Please design the piece that joins a mower's blade disc to its motor shaft. It spins at 2,600 rpm, in wet grass, with up to 0.6 N m. We need 5,000 a year.

Take the top face of the disc as zero, up positive.
- The shaft comes from above: 8 mm across, with a collar of 11 mm whose underside is at +18. The shaft ends at −1.5 and has an M4 thread in its end.
- Its key is DIN 6885 A 2 × 2 × 12, centred at +10, and its top lies 4.8 mm from the axis.
- The disc is plastic, 3 mm thick, with a 14 mm bore and three 4.5 mm holes on radius 15. M4 × 8 screws come up through them.
- An M4 end screw with a washer 12 mm across holds the whole from below.
- A fixed shield above has a 23 mm hole from +16 to +19, and a lip of radius 25.4 that hangs down to +7.

The disc must run true, so bore, spigot and disc seat are turned in one chucking. That is why this is a turned part, in aluminium 6061-T6.

The spigot is 13.9 mm for the disc's 14 mm bore. It stops 0.5 mm short of the disc's underside and 1 mm beyond the shaft's end. The washer therefore presses on the hub, not on the shaft, and draws it up against the collar.

The flange is 42 mm across, inside the shield's lip, and supports the disc well beyond its screws. It is 6 mm thick; the screws reach 5 mm into its three tapped M4 holes.

Above it the body narrows to 20 mm, which leaves 1.5 mm all round in the shield's hole. The broached keyway runs the full length. At 0.6 N m the key pushes with 150 N on 10 × 0.8 mm, about 19 MPa, which is light for this alloy.

The part in build123d (millimetres):

```python
"""Blade hub. A key drives it, and an end screw draws it against the collar of the motor's shaft. The top face of the disc lies on z = 11."""

import math
from build123d import *

DISC_SCREW_R = 15
HUB_SPIGOT, HUB_FLANGE, HUB_BODY, HUB_BORE = 13.9, 42, 20, 8  # diameters
HUB_Z = (8.5, 11, 17, 29)
KEY = (2, 12)
KEYWAY = 5
SUB = Mode.SUBTRACT


def polar(radius, degrees):
    return radius * math.cos(math.radians(degrees)), radius * math.sin(math.radians(degrees))


def circle_of(radius, count, start=0):
    return [polar(radius, start + k * 360 / count) for k in range(count)]


def oblong(width, length, radius=0, x=0, y=0):
    return [(x + a * width / 2, y + b * length / 2, radius) for a, b in ((1, -1), (1, 1), (-1, 1), (-1, -1))]


def sketch(corners, z=0, grow=0, on=Plane.XY):
    """The face inside corners (u, v) or (u, v, radius), offset outward by grow, at the height z over a plane."""
    points = [Vector(c[0], c[1], z) for c in corners]
    hand = math.copysign(1, sum(a.cross(b).Z for a, b in zip(points, points[1:] + points[:1])))
    turns = []
    for k, corner in enumerate(corners):
        into, out = (points[k] - points[k - 1]).normalized(), (points[(k + 1) % len(points)] - points[k]).normalized()
        at = points[k] + (into + out).cross(Vector(0, 0, hand)) * (grow / (1 + into.dot(out)))
        if len(corner) > 2 and corner[2]:
            radius = max(corner[2] + grow * math.copysign(1, into.cross(out).Z * hand), 0.3)
            half = math.acos(into.dot(out)) / 2
            turns.append((at - into * radius * math.tan(half), at + (out - into).normalized() * radius * (1 / math.cos(half) - 1), at + out * radius * math.tan(half)))
        else:
            turns.append((at,))
    edges = []
    for turn, following in zip(turns, turns[1:] + turns[:1]):
        edges += [Edge.make_three_point_arc(*turn)] if len(turn) > 1 else []
        edges += [Edge.make_line(turn[-1], following[0])] if (turn[-1] - following[0]).length > 1e-6 else []
    return on.location * Face(Wire(edges))


def prism(corners, z0, z1, draft=0, grow=0, on=Plane.XY, edge=0):
    """An outline drawn from z0 to z1. It narrows toward z1 by the draft, and its edge there is rounded."""
    way = on.z_dir * (z1 - z0)
    solid = Solid.extrude(sketch(corners, z0, grow, on), way)
    if draft:
        solid = solid.draft([face for face in solid.faces() if abs(face.normal_at().dot(on.z_dir)) < 0.5], Plane(on.origin + on.z_dir * z0, z_dir=way), draft)
    return solid.fillet(edge, solid.faces().sort_by(Axis((0, 0, 0), way))[-1].edges()) if edge else solid


def profile(corners):
    """A half section (radius, z), to revolve about Z."""
    return sketch(corners, on=Plane.XZ)


def turned(corners):
    return Solid.revolve(profile(corners), 360, Axis.Z)


def placed(shape, places, on=Plane.XY):
    return [on.location * Location(Vector(p)) * shape for p in places]


def rod(d, z0, z1):
    return turned([(0, z0), (d / 2, z0), (d / 2, z1), (0, z1)])


DISC_SCREWS = circle_of(DISC_SCREW_R, 3, 60)

spigot, flange, body, top = HUB_Z
with BuildPart() as hub:
    revolve(profile([(HUB_BORE / 2, spigot), (HUB_SPIGOT / 2 - 0.4, spigot), (HUB_SPIGOT / 2, spigot + 0.4), (HUB_SPIGOT / 2, flange), (HUB_FLANGE / 2, flange), (HUB_FLANGE / 2, body), (HUB_BODY / 2, body, 1),
                     (HUB_BODY / 2, top - 0.5), (HUB_BODY / 2 - 0.5, top), (HUB_BORE / 2 + 0.5, top), (HUB_BORE / 2, top - 0.5)]))
    add(placed(rod(4, flange, body), DISC_SCREWS), mode=SUB)  # M4
    add(prism(oblong(KEYWAY, KEY[0], 0, KEYWAY / 2), spigot, top), mode=SUB)

result = hub.part
```
